Design the grip that the hand closes on when feeding a drill. Each machine has three, one on each steel rod, so the yearly need is 30,000.

The rod's shoulder is your datum: 9.45 mm across, with an M8 stud 19 mm long beyond it, of which the first 2 mm is plain. The centre of the grip must lie 20 mm beyond the shoulder, as the lever length depends on it. The rod and its grip sweep through free air, so only the hand limits the size.

The pull is up to 75 N, in any direction across the rod, many times an hour. Palms bring sweat, oil and fine chips. The grip must not work loose or feel sharp, and it is screwed on without tools.

A 32 mm ball fills the palm from every side, which suits a handle that is gripped at changing angles. A neck, 16 mm across at its foot, brings it down to the rod and gives a flat back wider than the shoulder that tightens against it.

Bakelite is hard, stands oil and sweat, and takes a moulded thread, so there is no insert to buy. It is pressed in a heated mould, and the thread's core unscrews. 30,000 a year pay for that mould.

The M8 thread ends 21 mm deep, past the stud's 19 mm, so the shoulder seats before the stud reaches the bottom. The first 2.5 mm is opened to 8.4 mm, clear of the stud's plain part. The mould parts at the ball's middle, on a bead 1 mm wide and 0.15 mm high, and tumbling takes off the flash there.

The model, in build123d:

```python
"""Feed knob. A ball with a neck, and a bead round its middle where the mould parts."""

from build123d import *

X, Y, Z = Vector(1, 0, 0), Vector(0, 1, 0), Vector(0, 0, 1)
CUT = Mode.SUBTRACT
DRAFT = 2
KNOB_D = 32
KNOB_NECK = (16, 20)
KNOB_BEAD = (1, 0.15)
KNOB_THREAD = 21
KNOB_MOUTH = (8.4, 2.5)
KNOB_CORE = (6.5, 4)


def at(origin, way=Z, x_dir=None):
    """A place whose z axis points along way."""
    return Plane(origin, x_dir or (Y if abs(way.X) > 0.999 else X - way * way.X), way).location


def boss(start, way, d, length, taper=0, mode=Mode.ADD):
    with BuildSketch(Plane(at(start, way))) as disc:
        Circle(d / 2)
    extrude(disc.sketch, length, taper=taper, mode=mode)


def drill(start, way, d, depth):
    boss(start, way, d, depth, mode=CUT)


(neck_d, centre), (bead_w, bead_h) = KNOB_NECK, KNOB_BEAD
with BuildPart() as knob:
    with Locations((0, 0, centre)):
        Sphere(KNOB_D / 2)
        Cylinder(KNOB_D / 2 + bead_h, bead_w)
    boss((0, 0, 0), Z, neck_d, centre, -DRAFT)
    drill((0, 0, 0), Z, *KNOB_MOUTH)
    drill((0, 0, 0), Z, 8, KNOB_THREAD)
    boss((0, 0, KNOB_THREAD), Z, *KNOB_CORE, DRAFT, CUT)

result = knob.part
```
